At the back of a crawler's recoil spring a seat passes the force to a plate in the frame. Take the plate's front face and the spring's axis as datum.

The plate is 25 mm thick with a 92 mm hole. The frame's roof lies 86 mm above the axis, with a 7 mm fillet weld in the corner against the plate. The spring, 164 mm outside and 84 mm inside, ends 25 mm in front of the plate. A steel stop tube, 60 mm outside and 44 mm inside, is welded to the seat and ends 40 mm in front of the plate.

A 36 mm bolt runs through everything and slides 40 mm back in a blow. Its M30 nut, 46 mm across flats, pulls the seat against the spring with 98 kN and must never rest on the plate. In a blow the spring pushes with 139 kN.

The finished spring unit is slid in from the front, over a metre deep, where nobody can guide it. 200 a year.

Everything here is round about one axis, so the seat is turned. S355 is chosen because the stop tube is welded on.

The rim is 160 mm across and 25 mm thick, and its back edge has a 5 mm chamfer for the weld under the roof. A 2 mm chamfer would pass a true 7 mm weld by only 0.7 mm, and the spigot's play of 1 mm to each side would use that up, so the rim could ride on the weld instead of lying flat on the plate. The 5 mm chamfer leaves at least 2 mm. On the plate the rim spreads 139 kN over about 11,000 mm², or 13 MPa. In front, an 80 mm pilot, 15 mm long, centres the spring with 2 mm of play and carries the tube.

At the back a 90 mm spigot enters the plate's hole. It is 27 mm long, 2 mm more than the plate, so the nut always rests on the seat, and the spring stays compressed when the unit is taken out. The nut's face is at least 42.8 mm across, so the pressure under it is at most 98,000 / 363 mm² = 270 MPa.

The spigot's last 15 mm is a 45° cone down to 60 mm. It finds the hole even if the unit arrives up to 16 mm off centre. The bore is 37 mm, so the bolt slides freely.

CAD program (FreeCAD, mm):

```python
"""Spring seat. Z runs to the rear along the spring's axis, from the rim's front face, 25 mm in front of the plate."""

import FreeCAD as App
import Part
from FreeCAD import Vector

REACTION_HOLE = 92
BARREL_D = 80
SEAT_RIM_D, SEAT_T, SEAT_PILOT, SEAT_BORE = 160, 25, 15, 37  # the rim's 5 mm chamfer clears the weld under the roof by at least 2 mm
SEAT_SPIGOT_D, SEAT_SPIGOT_L, SEAT_LEAD_IN = REACTION_HOLE - 2, 27, 15
SEAT_FRONT = [(BARREL_D / 2 - 3, -SEAT_PILOT), (BARREL_D / 2, 3 - SEAT_PILOT), (BARREL_D / 2, 0), (SEAT_RIM_D / 2, 0)]
SEAT_REAR = [(SEAT_RIM_D / 2, SEAT_T - 5), (SEAT_RIM_D / 2 - 5, SEAT_T), (SEAT_SPIGOT_D / 2, SEAT_T), (SEAT_SPIGOT_D / 2, SEAT_T + SEAT_SPIGOT_L - SEAT_LEAD_IN),
             (SEAT_SPIGOT_D / 2 - SEAT_LEAD_IN, SEAT_T + SEAT_SPIGOT_L)]
outline = [(SEAT_BORE / 2, -SEAT_PILOT), *SEAT_FRONT, *SEAT_REAR, (SEAT_BORE / 2, SEAT_T + SEAT_SPIGOT_L)]

points = [Vector(x, 0, z) for x, z in outline]
profile = Part.Face(Part.makePolygon(points + points[:1]))
piece = profile.revolve(Vector(0, 0, 0), Vector(0, 0, 1), 360)

result = piece
Part.show(result)
```
